Design the frame of a 1.1 kW face-mounted motor, 30,000 a year, which centres the stator between two end shields and sheds about 300 W into air blown along its outside, in hosed-down workshops at up to 40 °C. Measured from its front end, the stator's steel core, 135.2 x 100 mm, starts at 30 mm, goes in from the rear and passes on 27 N m; shields enter at 0 and 150 mm with registers 134.96 x 4 mm, each on three M5 screws 72.5 mm from the axis, at the bottom and 60 degrees either side of the top. A terminal box centred at 48 mm rests 76.9 mm above the axis on M5 screws in a 56 mm square, six leads with free tails of 70 mm rise to it from in front of the core, loose feet may be bolted on later, a nameplate centred at 75 mm is held to one side by two 2 mm pins 70 mm apart, and everything stays within 90 mm of the axis.

Core and registers must share one axis, so a single 135 mm bore runs through the frame and is turned in one chucking. A 134 mm land, 20 to 30 mm from the front, stops the core. The core is shrunk in 0.2 mm tight: 0.2 / 135 x 71,000 = 105 MPa of mean hoop stress. The 3.3 mm floor under the box sees more, so creep there needs a test.

I die-cast it in A380. An extrusion would carry the screw lugs, which reach 79 mm from the axis, along its whole length, to be milled away again. Four slides form the outside, so the fins lie parallel to each slide's way out, 9 mm apart and drafted 2 degrees.

The leads rise through a window of about 46 x 11 mm, over a sill rounded 2.5 mm to spare their sleeves, and their slack lies in a pocket under the box. Eight pads take M6 screws for feet. They are cored from the side, since solid ones would be too thick to cast.

The model, in CadQuery:

```python
"""Frame. With stock: the casting, before it is turned and drilled.

Drawn with y up and z from its front end toward the rear, where the fan is. FRAME_Y, CORE_Y, BOX_Y and SILL_Y
count from the motor's flange face, 32 mm before the frame's front end.
"""

from math import cos, radians, sin, sqrt, tan
import cadquery as cq

FRAME_Y, FRAME_L, FRAME_R = 32, 150, 71
BORE_D, BORE_DRAFT = 135, 0.8
LAND_D, LAND_L, LAND_RAMP = 134, 10, 2  # the stator goes in from the fan end, up to this land in the bore
FINS, FIN_PITCH, FIN_T, FIN_DRAFT = 5, 9, 1.9, 2
FIN_ROOT, FIN_ROUND, FIN_SLOPE, FIN_STEP_Z = 14, 0.7, 4, 99
SIDE_FIN_0, SIDE_FIN_R, TOP_FIN_0, TOP_FIN_R = 4.5, 79, 6, 78
EDGE_FIN_R, FRONT_FIN_R, LOW_FIN_R = 76.5, 76, 74.5
PAD_ZS, PAD_W, PAD_HOLE_Y, PAD_RECESS_D, PAD_SUNK = (49, 99), 15, 48, 11, 1
PAD_X, PAD_STEP, PAD_TOP = 67, 55, 66
PAD_FOOT, NICHE, NICHE_DEPTH = 38, (7, 5), 10.5
PLATE_X, PLATE_Y, PLATE_Z, PLATE_PITCH, PLATE_BOSS = 79.5, -SIDE_FIN_0, FRAME_L / 2, 70, (9, 5.5)
RIVET_D = 2
SCREW_R = 72.5
SCREW_ANGLES = (30, 150, 270)
LUG_L = 16
SIDE_EAR = [(55, 42.5), (65.5, 42), (72, 32), (70.5, 29.5), (62, 29)]
FOOT_EAR = [(-8, -68.5), (-7.4, -77), (-4, -79), (4, -79), (7.4, -77), (8, -68.5)]
CORE_Y = 62
CHAMFER = 0.4
BOX_Y = 80
BOX_Z = 78.5
GASKET_GAP = 1.6
SEAT_W, SEAT_TOP, SEAT_Z = 68, BOX_Z - GASKET_GAP, BOX_Y - FRAME_Y
POCKET, BOX_SCREWS = (62, 47), 56
SILL_Y, SILL_ROUND = 60.5, 2.5  # the pocket's floor ends in a round sill; before it lies the leads' window, deburred after boring
PITCH = {3: 0.5, 4: 0.7, 5: 0.8, 6: 1, 8: 1.25, 16: 1.5}
TAP_DRILL = {3: 2.5, 4: 3.3, 5: 4.2, 6: 5, 8: 6.8, 16: 14.5}


def polar(r, angle, z=0):
    return (r * cos(radians(angle)), r * sin(radians(angle)), z)


def square(pitch):
    return [(x * pitch / 2, y * pitch / 2) for x in (-1, 1) for y in (-1, 1)]


def hole(at, along, d=None, depth=0, tap=None, tap_depth=0, **more):
    """A drilled hole; a tapped one is drilled 2.5 pitches past its thread."""
    if not tap:
        return dict(at=at, along=along, d=d, depth=depth)
    return dict(at=at, along=along, d=TAP_DRILL[tap], depth=tap_depth + 2.5 * PITCH[tap], tap=tap, tap_depth=tap_depth, pitch=PITCH[tap], **more)


PLATE_BOSSES = [PLATE_Z - PLATE_PITCH / 2, PLATE_Z + PLATE_PITCH / 2]
PADS = [cq.Location((0, 0, z), axis, turn) for z in PAD_ZS for axis, turn in (((0, 0, 1), 0), ((0, 0, 1), 180), ((0, 1, 0), 180), ((1, 0, 0), 180))]
PAD_HOLES = [hole((x * (PAD_X - PAD_SUNK), y * PAD_HOLE_Y, z), (-x, 0, 0), tap=6, tap_depth=10, countersink=6.6) for x, y in square(2) for z in PAD_ZS]
LUG_HOLES = [hole(polar(SCREW_R, a, z), (0, 0, way), tap=5, tap_depth=LUG_L + 2) for a in SCREW_ANGLES for z, way in ((0, 1), (FRAME_L, -1))]
SEAT_HOLES = [hole((x, SEAT_TOP, SEAT_Z + z), (0, -1, 0), tap=5, tap_depth=9.5) for x, z in square(BOX_SCREWS)]
RIVET_HOLES = [hole((-PLATE_X, PLATE_Y, z), (1, 0, 0), RIVET_D, 6) for z in PLATE_BOSSES]
FRAME_HOLES = PAD_HOLES + LUG_HOLES + SEAT_HOLES + RIVET_HOLES


def turned(points):
    """A solid of revolution about z through (r, z) points."""
    return cq.Workplane("XZ").polyline(points).close().revolve(360, (0, 0, 0), (0, 1, 0))


def rounded(width, height, radius):
    """A rectangle with round corners."""
    return cq.Sketch().rect(width, height).vertices().fillet(radius)


def placed(tool, h):
    """A turned tool, set into the mouth of a hole that runs along one of the main axes."""
    x, y, z = h["along"]
    return tool.val().moved(cq.Location(cq.Plane(h["at"], (y, z, x), (x, y, z))))


def drilled(holes):
    """What drills and taps take out; threads are plain, at the major diameter."""
    cuts = []
    for h in holes:
        r, depth = h["d"] / 2, h["depth"]
        mouth = [(h["tap"] / 2, 0), (h["tap"] / 2, h["tap_depth"]), (r, h["tap_depth"])] if "tap" in h else [(r, 0)]
        if "countersink" in h:
            mouth[:1] = [(h["countersink"] / 2, 0), (h["tap"] / 2, (h["countersink"] - h["tap"]) / 2)]
        cuts.append(placed(turned([(0, 0), *mouth, (r, depth), (0, depth + r / tan(radians(59)))]), h))
    return cq.Workplane("XY").newObject(cuts)


def ears(z):
    """Outline of the three screw lugs, the same on frame and shields."""
    outline = cq.Workplane("XY", origin=(0, 0, z))
    for points in (SIDE_EAR[::-1], [(-x, y) for x, y in SIDE_EAR], FOOT_EAR):
        outline = outline.polyline(points).close()
    return outline


def cored(holes, depth):
    """Tapered leads that the die's pins leave for the drill."""
    pin = lambda r: turned([(0, -1), (r, -1), (r - (depth + 1) * tan(radians(1.5)), depth), (0, depth)])
    return cq.Workplane("XY").newObject([placed(pin(h["d"] / 2 - 0.15), h) for h in holes])


def finned(length):
    """Five fins to each side of each slide, parallel to its way out."""
    tops = [(TOP_FIN_0 + i * FIN_PITCH, EDGE_FIN_R if i == FINS - 1 else TOP_FIN_R) for i in range(FINS)]
    sides = [(SIDE_FIN_0 + i * FIN_PITCH, SIDE_FIN_R - (i == FINS - 1)) for i in range(FINS)]
    root = FIN_T + 2 * FIN_ROOT * tan(radians(FIN_DRAFT))
    body = cq.Workplane("XY").circle(FRAME_R).extrude(length)
    for turn, fins in ((0, tops), (90, sides), (180, tops), (270, sides)):
        row = cq.Workplane("XY")
        for x, r in fins:
            y = sqrt(r**2 - x**2)
            for mid in (-x, x):
                row = row.polyline([
                    (mid - root / 2, y - FIN_ROOT), (mid + root / 2, y - FIN_ROOT),
                    (mid + FIN_T / 2, y), (mid - FIN_T / 2, y),
                ]).close()
        body = body.union(row.extrude(length).rotate((0, 0, 0), (0, 0, 1), turn))
    return body.edges("|Z").filter(lambda e: abs(e.Center().y) > 0.1).fillet(FIN_ROUND)


def niche():
    """What a side slide cores out of a pad's upper step."""
    plane = cq.Plane((PAD_STEP + 0.5, PAD_STEP + 0.5 + NICHE[1] / 2, 0), (0, 0, 1), (-1, 0, 0))
    return cq.Workplane(plane).placeSketch(rounded(*NICHE, 1.5)).extrude(NICHE_DEPTH, taper=2)


def foot_pad():
    """A stepped pad for a loose foot, drafted toward both of the slides that meet on it."""
    edge = TOP_FIN_0 + (FINS - 1) * FIN_PITCH - 2.5
    recess = cq.Solid.makeCone(
        PAD_RECESS_D / 2, PAD_RECESS_D / 2 + 0.2, PAD_SUNK + 1,
        cq.Vector(PAD_X - PAD_SUNK, PAD_HOLE_Y, 0), cq.Vector(1, 0, 0),
    )
    return (
        cq.Workplane("XY")
        .polyline([(58, PAD_FOOT - 0.3), (PAD_X, PAD_FOOT), (PAD_X, PAD_STEP), (PAD_STEP + 0.4, PAD_STEP + 0.4), (PAD_STEP, PAD_TOP), (edge + 0.4, PAD_TOP), (edge, 56)])
        .close()
        .extrude(PAD_W, both=True)
        .intersect(turned([(60, -PAD_W / 2 - 1), (90, -PAD_W / 2 + 0.3), (90, PAD_W / 2 - 0.3), (60, PAD_W / 2 + 1)]))
        .cut(recess)
        .cut(niche())
    )


def cast_bore(stock):
    """Two drafted cores that meet in the middle of the frame."""
    r, middle = BORE_D / 2 - stock, FRAME_L / 2
    return turned([(0, -stock), (r, -stock), (r - middle * tan(radians(BORE_DRAFT)), middle), (r, FRAME_L + stock), (0, FRAME_L + stock)])


stock = 0

r, front, back, top = BORE_D / 2, -stock, FRAME_L + stock, SIDE_FIN_R + 1
seat = cq.Workplane("XZ", origin=(0, SEAT_TOP, SEAT_Z))

lugs = ears(front).extrude(LUG_L + 2).intersect(
    turned([(60, front), (top, front), (top, LUG_L - 0.5), (60, LUG_L + 0.5)])
)

# the top fins are lower before and behind the box
lowered = turned(
    [(FRONT_FIN_R, front), (top, front), (top, FIN_STEP_Z + 7), (LOW_FIN_R, FIN_STEP_Z), (LOW_FIN_R, SEAT_Z), (FRONT_FIN_R, SEAT_Z)]
).intersect(cq.Workplane("XY").box(SEAT_W + 6, 2 * top, FRAME_L, centered=(True, False, False)))

# top and bottom fins begin square; the other ends slope
ends = (
    turned([(60, 0.5), (top, 1.5), (top, SEAT_Z), (60, SEAT_Z)])
    .intersect(cq.Workplane("XY").box(2 * (TOP_FIN_0 + FINS * FIN_PITCH), 3 * top, FRAME_L, centered=(True, True, False)))
    .union(turned([(0, front), (FRAME_R + 1, front), (FRAME_R + 1.1, 0.3), (top, FIN_SLOPE), (top, FRAME_L - FIN_SLOPE),
                   (FRAME_R + 1.1, FRAME_L - 0.3), (FRAME_R + 1, back), (0, back)]))
)

# a cross, which leaves the four screw bosses; its front arm opens into the bore
arms = []
for size, start in ((POCKET, 0), (POCKET[::-1], SILL_Y - FRAME_Y)):
    sill = (FRAME_R - 0.2, start)
    floor = (
        turned([(0, start - 4), sill, (sill[0], FRAME_L), (0, FRAME_L)])
        .edges("%CIRCLE").edges("<Z").fillet(SILL_ROUND)
    )
    arms.append(seat.placeSketch(rounded(*size, 2)).extrude(18, taper=2.5).cut(floor))
pocket = arms[0].union(arms[1])

pad = foot_pad().val()
pads = cq.Workplane("XY").newObject([pad.moved(place) for place in PADS])

bosses = (
    cq.Workplane("YZ", origin=(-PLATE_X, PLATE_Y, 0))
    .pushPoints([(0, z) for z in PLATE_BOSSES])
    .slot2D(*PLATE_BOSS, 90)
    .extrude(10, taper=-2)
)

frame = (
    finned(back - front)
    .translate((0, 0, front))
    .intersect(ends)
    .cut(lowered)
    .union(seat.placeSketch(rounded(SEAT_W + 2, SEAT_W + 1, 3)).extrude(18, taper=-2))
    .cut(pocket)
    .union(lugs)
    .union(lugs.rotate((0, 0, FRAME_L / 2), (0, 1, FRAME_L / 2), 180))
    .union(pads)
    .union(bosses)
    .union(bosses.mirror("YZ"))
)
if stock:
    frame = frame.cut(cast_bore(stock)).cut(cored(PAD_HOLES, 12.5)).cut(cored(LUG_HOLES + SEAT_HOLES, 11))
else:
    stop = CORE_Y - FRAME_Y
    land = [(r, stop - LAND_L - LAND_RAMP), (LAND_D / 2, stop - LAND_L), (LAND_D / 2, stop), (r, stop)]
    bore = turned([(0, 0), (r + CHAMFER, 0), (r, CHAMFER), *land, (r, FRAME_L - CHAMFER), (r + CHAMFER, FRAME_L), (0, FRAME_L)])
    frame = frame.cut(bore).cut(drilled(FRAME_HOLES))

result = frame
```
